Design the removable top of a crate-carrying robot, 60 a year. Positions are from the body's centre, x forwards.
- It lies on a frame plate of 730 × 496 mm, which has windows up to 290 × 230 mm, and closes a skin that measures 746 × 512 mm inside, with R68 corners. A foam strip on the skin's ledge seals its rim.
- Crates stand on six rubber pads, 85 mm square, centred at x −324, −23 and 278, y ±168. Together they bring 690 N. Each pad has a 10 mm hole at its centre, shut by a rubber plug.
- The frame plate has an M4 thread under each pad's centre. Nothing may stand proud there.
- A lidar bracket sits on top. Its M4 screws at x 357, y ±56 and ±74, and its 4 mm dowels at y ±65, go down into the frame plate, which alone must locate it.
- A cable grommet for a 30 mm hole sits at x 325, y 0.
- Greenhouse spray; bare hands.

The frame plate does most of the carrying, so a flat sheet is enough. The screws set its thickness: an M4 countersink is 2.2 mm deep, which would break through 2 mm sheet. I take 3 mm 5052, cut by laser, countersunk on a drill press and powder coated.

The outline is 744 × 510 mm with R67 corners, 1 mm clear of the skin all round. It reaches 7 mm past the frame plate on every side, and this border presses on the foam.

Six countersunk 4.5 mm holes lie at the pads' centres, so the heads end flush below the rubber. The lidar's four screws and two dowels all pass through 4.5 mm holes. That leaves 0.25 mm round each dowel, so the deck can't push the bracket out of line. The 30 mm hole takes the grommet. The outer edges are broken by 0.3 mm for the hands.

CAD program (OpenSCAD, mm):

```openscad
// Deck.

$fn = 192;

CLEAR_4 = 4.5;  // clearance hole for M4
SUNK = 2.24;  // ISO 10642: head diameter over thread diameter
SHEET = 2;  // thickness of the shell, which is the skin round the deck
EDGE_BREAK = 0.3;  // on the deck's outer edges, above and below; it is too large to tumble
LENGTH = 750;
WIDTH = 516;
CORNER = 70;
DECK_T = 3;
DECK_GAP = 1;
PAD_X = -23;
PAD_PITCH = 301;
PAD_Y = 168;
PADS = [for (i = [-1, 0, 1], s = [1, -1]) [PAD_X + i * PAD_PITCH, s * PAD_Y]];
MAST_X = 346;
MAST_TOE = 22;
MAST_SCREWS = [for (s = [1, -1], y = [56, 74]) [MAST_X + MAST_TOE / 2, s * y]];
MAST_PINS = [for (s = [1, -1]) [MAST_X + MAST_TOE / 2, s * 65]];
GROMMET_X = 325;
GROMMET_HOLE = 30;
eps = 0.01;

// The body's outline from above, so far inside the shell's outer face.
module plan(inset) {
    hull()
        for (x = [-1, 1], y = [-1, 1])
            translate([x * (LENGTH / 2 - CORNER), y * (WIDTH / 2 - CORNER)])
                circle(r = CORNER - inset);
}

// The deck without its holes, with its outer edges broken.
module blank() {
    inset = SHEET + DECK_GAP;
    hull() {
        linear_extrude(DECK_T)
            plan(inset + EDGE_BREAK);
        translate([0, 0, EDGE_BREAK])
            linear_extrude(DECK_T - 2 * EDGE_BREAK)
                plan(inset);
    }
}

module through_hole(d) {
    translate([0, 0, -eps])
        cylinder(d = d, h = DECK_T + 2 * eps);
}

// Countersunk at 90 degrees from the deck's top.
module countersunk_hole(r, head_r) {
    rotate_extrude()
        polygon([
            [0, -eps],
            [r, -eps],
            [r, DECK_T - (head_r - r)],
            [head_r + eps, DECK_T + eps],
            [0, DECK_T + eps]
        ]);
}

difference() {
    blank();
    translate([GROMMET_X, 0, 0])
        through_hole(GROMMET_HOLE);
    for (p = concat(MAST_SCREWS, MAST_PINS))
        translate(p)
            through_hole(CLEAR_4);
    for (p = PADS)
        translate(p)
            countersunk_hole(CLEAR_4 / 2, SUNK * 4 / 2);
}
```
